Obstacle sensors on a drone look out through its covers, and rain must not enter round them. Taking the sensor's centre and the cover's outer face as datum, the 1.6 mm thick cover has round openings of 12.4 mm at 44 mm to each side and a round-ended opening of 24.4 x 10.4 mm in the middle; two 10 mm lenses and a 22 x 8 mm round-ended window stand in them, flush with the outer face, on a bar whose front is 2.5 mm below it. The seal must not push the sensor out of line, must stay clear of the view, and is made 40,000 times a year.

The gap round each lens is 1.2 mm, and the seal has to fill it with little force on the sensor. That calls for soft moulded silicone, of 20 Shore A.

Three collars do the sealing. Each is 1.5 mm thick before fitting, 0.15 mm oversize both inside and outside, so the gap squeezes it by a fifth. The lens collars are therefore 12.7 mm outside and 9.7 mm inside. As moulded they are 1.2 mm high and end 0.4 mm below the cover's outer face, but they don't stay there. Silicone keeps its volume, so a collar 1.2 mm high that is squeezed from 1.5 to 1.2 mm grows to 1.2 x 1.5 / 1.2 = 1.5 mm, and ends 0.1 mm below the face, out of the view. A collar moulded 1.5 mm high would grow to 1.9 mm, and could stand 0.3 mm above the face, beside the lens.

A web of 102 x 14 mm joins the collars, so one piece is placed instead of three. It lies between the cover and the sensor's bar, and stops the collars from being pushed in or out. That space is 0.9 mm, and a web as thick would leave nothing for tolerances: a space only 0.1 mm tighter would squeeze it by a ninth, and at a modulus of 0.7 MPa that puts over 50 N on the sensor. The web is therefore 0.5 mm thick. The 0.4 mm left free on the bar's side keeps it from pressing on the sensor, and the collars still can't leave their openings.

The model, in build123d:

```python
"""Window seal. Three collars on a web, for the modules that look up and down"""

from math import copysign, radians, tan
from build123d import *

SKIN = 1.6
COLLAR_GAP = 1.2
COLLAR_SQUEEZE = 0.15
LENS_D, RANGER = 10, (22, 8)
STEREO_BASE = 88
ADD = Mode.ADD
CUT = Mode.SUBTRACT


def slope(angle):
    return tan(radians(angle))


def headings(corners):
    points = [Vector(c[0], c[1]) for c in corners]
    return points, [(b - a).normalized() for a, b in zip(points, points[1:] + points[:1])]


def moved_in(corners, inset):
    """The corners with all edges moved in, or each by its own amount."""
    insets = inset if isinstance(inset, list) else [inset] * len(corners)
    points, ways = headings(corners)
    moved = []
    for i, corner in enumerate(corners):
        turn = ways[i - 1].cross(ways[i]).Z
        point = points[i] + (ways[i] * insets[i - 1] - ways[i - 1] * insets[i]) / turn
        moved.append((point.X, point.Y, *(max(r - copysign(1, turn) * min(insets[i - 1], insets[i]), 0.3) for r in corner[2:])))
    return moved


def outline(corners, inset=0, z=0):
    """A face from corners (x, y, radius), anticlockwise."""
    corners = moved_in(corners, inset) if inset else corners
    points, ways = headings(corners)
    turns = []
    for i, corner in enumerate(corners):
        a, b, point = ways[i - 1], ways[i], points[i] + Vector(0, 0, z)
        run = corner[2] * slope(a.get_angle(b) / 2) if corner[2:] else 0
        turns.append((point - a * run, a, point + b * run))
    edges = []
    for i, (start, way, end) in enumerate(turns):
        if (start - turns[i - 1][2]).length > 1e-6:
            edges.append(Edge.make_line(turns[i - 1][2], start))
        if (end - start).length > 1e-6:
            edges.append(Edge.make_tangent_arc(start, way, end))
    return Face(Wire(edges))


def oblong(w, h, r=0, x=0, y=0):
    return [(x + s * w / 2, y + t * h / 2, r)[: 3 if r else 2] for s, t in ((1, -1), (1, 1), (-1, 1), (-1, -1))]


def prism(corners, *levels, mode=ADD, on=Plane.XY):
    """A drafted body through levels (height, inset)."""
    return loft([on * outline(corners, inset, z) for z, inset in levels], ruled=True, mode=mode)


def slab(corners, z0, z1, draft=0, mode=ADD, on=Plane.XY):
    """An extrusion from z0 to z1 that narrows toward z1 by the draft angle."""
    if draft:
        return prism(corners, (z0, 0), (z1, abs(z1 - z0) * slope(draft)), mode=mode, on=on)
    return extrude(on * outline(corners, 0, z0), z1 - z0, dir=on.z_dir, mode=mode)


def windows(base, gap):
    """Outlines round the two lenses and the ranger of a stereo module."""
    return [oblong(w + 2 * gap, h + 2 * gap, h / 2 + gap, x) for w, h, x in ((LENS_D, LENS_D, base / 2), (LENS_D, LENS_D, -base / 2), (*RANGER, 0))]


def stereo_windows(on, z0, z1, base=STEREO_BASE, gap=COLLAR_GAP, mode=CUT):
    for window in windows(base, gap):
        slab(window, z0, z1, 0, mode, on)


with BuildPart() as p:
    slab(oblong(STEREO_BASE + 14, 14, 6.5), -SKIN - 0.5, -SKIN)  # 0.4 clear of the sensor's bar
    stereo_windows(Plane.XY, -SKIN, -0.4, gap=COLLAR_GAP + COLLAR_SQUEEZE, mode=ADD)  # squeezed, they grow by 0.3
    stereo_windows(Plane.XY, -3, 0, gap=-COLLAR_SQUEEZE)

result = p.part
```
